- Joins the front castors and the steered drive unit to a small truck's chassis.
- Datum: x from the rear axle, y from the centre line, z from the ground.
- Castor housings at x 1,200, y ±300: flange top at z 215 with four M6 threads on an 88 mm circle, at 45°; a Ø72 boss rises through.
- Drive unit at x 1,105, y 0: flange top at z 215 with four M10 threads on a 284 mm circle, at 45°; a Ø250 neck rises through.
- Side frames (y 294 to 306) take it from the front in slots, z 215 to 230.4, that end at x 905; they support it up to x 1,130 from above and x 1,050 from below. A bulkhead stands under it at x 908 to 920.
- Room inside the skins: y ±370, x up to 1,297, corner radius 120.
- Hooks enter the skins at x 1,104, z 230.
- Lamp leads pass at x 1,270, y ±116, in grommets for 25 mm holes.
- One castor may carry 6 kN, its wheel trailing 30 mm.
- Yearly need: 600.

The castors sit ahead of the side frames, so the plate works as a cantilever. With the wheel swung forward, the 6 kN acts 1,200 + 30 − 1,130 = 100 mm beyond the frame. The section there is about 228 mm wide between the drive opening and the hook notch. At 15 mm thick it sees 600,000 / 8,550 = 70 MPa, which S235 carries easily.

One laser-cut plate fills the nose and locates all three wheels relative to each other. The openings are 252 mm for the drive's neck and 72.6 mm for the castor bosses, so both units enter from below and their flanges seat on the underside. Their bolt circles are drilled in a jig, with 11 and 6.6 mm clearance holes.

A 35 mm radius notch at each edge leaves room for a lifting hook behind the skin. Two 25 mm holes take the grommets.

CAD program (OpenSCAD, mm):

```openscad
// Front plate.

$fn = 96;

SIDES = [-1, 1];  // right, left
HALF = 375;
NOSE = 1302;
CORNER = 125;
SKIN = 5;
LIFT_HOLES = [120, 1104];
THICK = 15;
FRONT_Z = 215;
FRONT_X = 905;
DRIVE_X = 1105;
DRIVE_PCD = 284;
LAMP_Y = 116;
FRONT_TRACK = 600;
WHEELBASE = 1170;
TRAIL = 30;
BOSS_D = 72;
HOUSING_PCD = 88;
GROMMET = 25;

function circle_of(centre, pcd, count, start = 45) =
    [for (k = [0 : count - 1])
        let (a = start + 360 * k / count)
        centre + pcd / 2 * [cos(a), sin(a)]];

KINGPINS = [for (s = SIDES) [WHEELBASE + TRAIL, s * FRONT_TRACK / 2]];
HOUSING_SCREWS = [for (k = KINGPINS) for (p = circle_of(k, HOUSING_PCD, 4)) p];
DRIVE_SCREWS = circle_of([DRIVE_X, 0], DRIVE_PCD, 4);
NOSE_GROMMETS = [for (s = SIDES) [NOSE - 32, s * LAMP_Y]];

module holes(points, d) {
    for (p = points)
        translate(p) circle(d = d);
}

module outline() {
    r = CORNER - SKIN;
    hull() {
        translate([FRONT_X, -(HALF - SKIN)])
            square([NOSE - CORNER - FRONT_X, 2 * (HALF - SKIN)]);
        for (s = SIDES)
            translate([NOSE - CORNER, s * (HALF - CORNER)])
                circle(r = r, $fn = 192);
    }
}

translate([0, 0, FRONT_Z])
    linear_extrude(height = THICK)
        difference() {
            outline();
            holes([for (s = SIDES) [LIFT_HOLES[1], s * HALF]], 2 * 35);
            holes([[DRIVE_X, 0]], 2 * 126, $fn = 192);
            holes(KINGPINS, BOSS_D + 2 * 0.3);
            holes(HOUSING_SCREWS, 6.6);
            holes(DRIVE_SCREWS, 11);
            holes(NOSE_GROMMETS, GROMMET);
        }
```
